People chop on this board on top of a kitchen trolley, then lift it off and carry it to the table. It should be wood to the eye and hand, and weigh under 1.5 kg.

It lies loose in a steel frame, 582 x 382 mm inside with 26 mm corner radii. In the middle of each short side a handle bulges 1.5 mm inward over a length of 120 mm. The board rests on four flat screw heads, 14.5 mm across, at ±275 and ±175 mm from the centre and 7 mm below the frame's top. It should stand slightly above the frame, carry 10 kg anywhere, and leave room for fingers at both ends without a latch. It sees wet cloths and steam. Volume is 30,000 a year, and the whole trolley is priced tightly.

Solid oak would cost more and move with damp: 1% across 378 mm is 3.8 mm, nearly all the room in the frame. Oak-faced plywood stays put. At 9 mm it stands 2 mm above the frame and weighs about 1.3 kg; 12 mm would pass 1.5 kg. With 10 kg in the middle of the 550 mm span it carries 2.7 MPa, and about 10 if a 100 mm strip along a long edge takes it alone.

For chopping, ordinary oak-faced plywood falls short: its oak is only about 0.6 mm thick, and knives will cut through the seal and into the glue line, where wet cloths then lift the face. So this plywood has 2 mm of oak on both faces, 9 mm in all, and its seal is a food-safe hardening oil, so that cuts can be sanded out and oiled again. With 0.5 mm sanded off each face, the board still stands 1 mm above the frame. Oil slows water but doesn't stop it, so the plies are bonded with waterproof glue. That costs more than ordinary plywood, and adds about 0.1 kg.

It is routed from sheet to 578 x 378 mm with 24 mm corners, so there is 2 mm of play all round, and then oiled on every face and edge against water.

Each short side has a notch, cut on a 68 mm radius and 48 mm deep. That gives room for four fingers between board and handle. The notch is 130 mm wide at the edge, so it also clears the 120 mm bulge, which would otherwise leave only 0.5 mm. All edges are rounded to 1 mm for the hands.

The model, in FreeCAD:

```python
"""Top board: plywood with 2 mm of oak on both faces, oiled all over."""

import FreeCAD as App
import Part
from FreeCAD import Vector

FRAME_L, FRAME_W, FRAME_R = 590, 390, 30  # outside
BAR_T = 4
BOARD_T, BOARD_EDGE = 9, 1
BOARD_PLAY = 2  # a side, when it lies in its seat inside the frame
NOTCH_R, NOTCH_DEPTH = 68, 48
BOARD_L, BOARD_W = (size - 2 * (BAR_T + BOARD_PLAY) for size in (FRAME_L, FRAME_W))
BOARD_R = FRAME_R - BAR_T - BOARD_PLAY
NOTCH_X = BOARD_L / 2 - NOTCH_DEPTH + NOTCH_R  # centre of a notch


def is_upright(edge):
    return edge.BoundBox.ZLength > BOARD_T / 2


board = Part.makeBox(BOARD_L, BOARD_W, BOARD_T, Vector(-BOARD_L / 2, -BOARD_W / 2, 0))
board = board.makeFillet(BOARD_R, [e for e in board.Edges if is_upright(e)])

notch = Part.makeCylinder(NOTCH_R, BOARD_T + 2, Vector(NOTCH_X, 0, -1))
board = board.cut(notch)
board = board.cut(notch.rotated(Vector(0, 0, 0), Vector(0, 0, 1), 180))

notch_corners = [
    e for e in board.Edges if is_upright(e) and 1 < abs(e.CenterOfMass.y) < NOTCH_R
]
board = board.makeFillet(2 * BOARD_EDGE, notch_corners)
board = board.makeFillet(BOARD_EDGE, [e for e in board.Edges if not is_upright(e)])

result = board
Part.show(result)
```
